This piece carries three planet gears and delivers their torque, up to 20 N m in an emergency stop. Heights are from the front bearing's inner face, positive outward. That bearing is 17 x 10 mm, held by a 0.2 mm shim and a 1 mm circlip. The end, at 42.5 mm, is 14 h7 with a 5 x 5 x 20 mm key and an M5 centre thread. It takes 450 N sideways at 27.5 mm and 230 N axially. The planets, 24.5 mm across and 9.4 mm wide between 0.5 mm washers, are centred at -12.25 mm on 6 x 18 mm pins at 15 mm radius. The rear bearing, 20 x 7 mm, starts at -23.2 mm, with a 1.2 mm circlip behind. A sun gear on a 13 mm hub enters from the rear, to -6.5 mm. The housing leaves 50 mm across, from -1.5 to -21.5 mm. Build rate: 6,000 a year.

Shaft and carrier are one piece, so no joint between them can slip or run out. A 50 mm bar would weigh about 1.2 kg and mostly become chips. The blank is therefore forged in 42CrMo4, then turned, milled and ground, with reliefs at the ground shoulders.

The carrier is a 48 mm cage with a 5 mm front disc and a 3.5 mm rear cheek, so each pin is held at both ends. The windows are 10.5 mm high, which leaves 0.1 mm beside planet and washers. They are 29 mm wide, so that their 4.2 mm corner radii clear the planets' rims.

The pin holes are 0.015 mm tight. They end on a 1 mm floor with a 4 mm knock-out hole. The 14.5 mm rear bore clears the sun's hub by 0.75 mm.

Keyway and thread leave roughly a tube of 11 by 5 mm: about 80 MPa at 20 N m.

The part in OpenSCAD (millimetres):

```openscad
// Output shaft. One piece with the planet carrier. Origin on the front bearing's shoulder.

$fn = 96;
EPS = 0.01;

BEARING_OUT = [17, 35, 10, 22.4, 30];  // 6003-2RS: bore, outside, width, the seal's inside and outside
BEARING_REAR = [20, 32, 7, 23.8, 28.8];  // 6804-2RS, behind the planets
CLIP_OUT = [16.2, 1, 3.8, 2.3, 1.7, 4, 3.3];  // DIN 471 17 x 1: groove, thickness, lug height, back, plier hole, lug width, gap
CLIP_REAR = [19, 1.2, 4, 2.6, 2, 4, 3.6];  // DIN 471 20 x 1.2
END_PLAY = 0.1;
SHIM_T = 0.2;
PIN_D = 6;
PIN_L = 18;
M5 = [5, 0.8];
M5_TAP = 12;

// chamfers on plain edges, and where parts go in; room between faces that pass each other
BREAK = 0.3;
LEAD = 0.5;
GAP = 0.5;

// groove at the shoulder of a ground journal
RELIEF_W = 1.3;
RELIEF_DEEP = 0.2;

DRIVEN = 0.03;
FIRM = 0.015;
SNUG = 0.01;
PIN_HOLE = PIN_D - FIRM;
PILOT_H = 3;
SUNK = 0.5;
JOURNAL_D = BEARING_OUT[0] + SNUG;
BEARING_W = BEARING_OUT[2];
RIB_T = 1.5;

SHAFT_D = 14 - SNUG;  // 14 h7
SHAFT_OUT = 35;
SHAFT_L = 29.5;
SHAFT_FILLET = 0.4;

CENTRE_MOUTH = 7.4;
CENTRE_D = 5.3;
CENTRE_DEEP = 4;

KEY_B = 5;
KEY_L = 20;
KEY_DEEP = 3;
KEY_BACK = 6;
KEYWAY = KEY_B - DRIVEN;  // P9

MODULE = 0.5;
SUN_TEETH = 12;
PLANET_TEETH = 48;
PLANETS = 3;
ORBIT = MODULE * (SUN_TEETH + PLANET_TEETH) / 2;

CARRIER_D = 48;
CARRIER_BORE = 14.5;
DISC_T = 5;
CHEEK_T = 3.5;
SHOULDER_D = 22;
KNOCK_D = 4;

WINDOW_W = 29;
WINDOW_H = 10.5;
WINDOW_R = 4.2;
WINDOW_FLOOR = 3;

REAR_JOURNAL = BEARING_REAR[0] + SNUG;
REAR_W = BEARING_REAR[2];
REAR_EDGE = 1.5;
BODY_L = 73.5;
LIP_T = 1.5;

FRONT_Z = BODY_L + PILOT_H - SUNK - BEARING_W;  // front bearing, on the shaft's shoulder
MESH_Z = FRONT_Z - RIB_T - GAP - DISC_T - WINDOW_H / 2;  // middle of the gears
CHEEK_Z = MESH_Z - WINDOW_H / 2 - CHEEK_T;  // the cage's rear face
REAR_Z = CHEEK_Z - GAP - LIP_T - SHIM_T - REAR_W;  // the carrier's rear bearing

TIP = BODY_L + SHAFT_OUT - FRONT_Z;
DISC = -RIB_T - GAP;
MESH = MESH_Z - FRONT_Z;
CHEEK = CHEEK_Z - FRONT_Z;
REAR_STOP = REAR_Z + REAR_W - FRONT_Z;
GROOVE = BEARING_W + SHIM_T - END_PLAY;
REAR_GROOVE = REAR_STOP - REAR_W - CLIP_REAR[1] - END_PLAY;
TAIL = REAR_GROOVE - REAR_EDGE;
KEY_MID = TIP - KEY_BACK - KEY_L / 2;
BORE_END = DISC - DISC_T + BREAK;

// Corners [diameter, z] or [diameter, z, chamfer] of a turned outline, as points [radius, z].
function chamfered(corners) =
    let (n = len(corners), spots = [for (c = corners) [c[0] / 2, c[1]]])
    [for (k = [0 : n - 1])
        each len(corners[k]) < 3
            ? [spots[k]]
            : [for (side = [spots[(k + n - 1) % n], spots[(k + 1) % n]])
                spots[k] + corners[k][2] * (side - spots[k]) / norm(side - spots[k])]];

// Corners of a groove in a journal, from z upward.
function grooved(d, floor_d, z, width) =
    [[d, z], [floor_d, z], [floor_d, z + width], [d, z + width]];

// Corners of the relief at a shoulder, from z upward.
function relieved(d, z) = grooved(d, d - 2 * RELIEF_DEEP, z, RELIEF_W);

// Length of a drill's point.
function point(d, angle = 140) = d / 2 / tan(angle / 2);

function drill_depth(thread, depth) = depth + 2.5 * thread[1];

// A half section, revolved about z.
module turned(corners) {
    rotate_extrude() polygon(chamfered(corners));
}

// A blind tapped hole from z = 0 down, with its chamfer and the drill's point.
module tapped(thread, depth) {
    d = thread[0];
    core = thread[0] - thread[1];
    deep = drill_depth(thread, depth);
    turned([[0, EPS], [d + 0.4, EPS], [d + 0.4, 0], [d, -0.2], [d, -depth],
            [core, -depth], [core, -deep], [0, -deep - point(core)]]);
}

// A 60 degree centre from z = 0 down.
module centre() {
    cone_h = CENTRE_MOUTH / 2 / tan(30);
    translate([0, 0, -CENTRE_DEEP]) cylinder(d = CENTRE_D, h = CENTRE_DEEP + EPS);
    translate([0, 0, -cone_h]) cylinder(d1 = 0, d2 = CENTRE_MOUTH, h = cone_h);
    translate([0, 0, -EPS]) cylinder(d = CENTRE_MOUTH, h = 2 * EPS);
}

module keyway() {
    translate([-SHAFT_D / 2 - 1, 0, KEY_MID])
        rotate([90, 0, 90])
            linear_extrude(KEY_DEEP + 1)
                hull()
                    for (side = [-1, 1])
                        translate([0, side * (KEY_L - KEYWAY) / 2]) circle(d = KEYWAY);
}

module window() {
    translate([WINDOW_FLOOR, 0, MESH])
        rotate([90, 0, 90])
            linear_extrude(CARRIER_D / 2)
                offset(r = WINDOW_R) offset(delta = -WINDOW_R)
                    square([WINDOW_W, WINDOW_H], center = true);
}

module pin_hole() {
    turned([[0, -EPS], [PIN_HOLE + 2 * BREAK, -EPS], [PIN_HOLE + 2 * BREAK, 0], [PIN_HOLE, BREAK],
            [PIN_HOLE, PIN_L], [KNOCK_D, PIN_L], [KNOCK_D, -CHEEK], [0, -CHEEK]]);
}

step = TIP - SHAFT_L;

difference() {
    turned([
        [0, BORE_END + point(CARRIER_BORE)],
        [CARRIER_BORE, BORE_END],
        [CARRIER_BORE, TAIL, LEAD],
        [REAR_JOURNAL, TAIL, BREAK],
        each grooved(REAR_JOURNAL, CLIP_REAR[0], REAR_GROOVE, CLIP_REAR[1] + END_PLAY),
        each relieved(REAR_JOURNAL, REAR_STOP - RELIEF_W),
        [SHOULDER_D, REAR_STOP],
        [SHOULDER_D, CHEEK],
        [CARRIER_D, CHEEK, BREAK],
        [CARRIER_D, DISC, BREAK],
        [SHOULDER_D, DISC],
        [SHOULDER_D, 0],
        each relieved(JOURNAL_D, 0),
        each grooved(JOURNAL_D, CLIP_OUT[0], GROOVE, CLIP_OUT[1] + END_PLAY),
        [JOURNAL_D, step, BREAK],
        each [for (a = [270 : -10 : 180])
            [SHAFT_D + 2 * SHAFT_FILLET * (1 + cos(a)), step + SHAFT_FILLET * (1 + sin(a))]],
        [SHAFT_D, TIP, LEAD],
        [0, TIP]
    ]);

    translate([0, 0, TIP]) {
        tapped(M5, M5_TAP);
        centre();
    }

    keyway();

    for (k = [0 : PLANETS - 1])
        rotate([0, 0, k * 360 / PLANETS]) {
            window();  // three windows leave three posts
            translate([ORBIT, 0, CHEEK]) pin_hole();  // each pin stops on a floor, and can be knocked out through it
        }
}
```
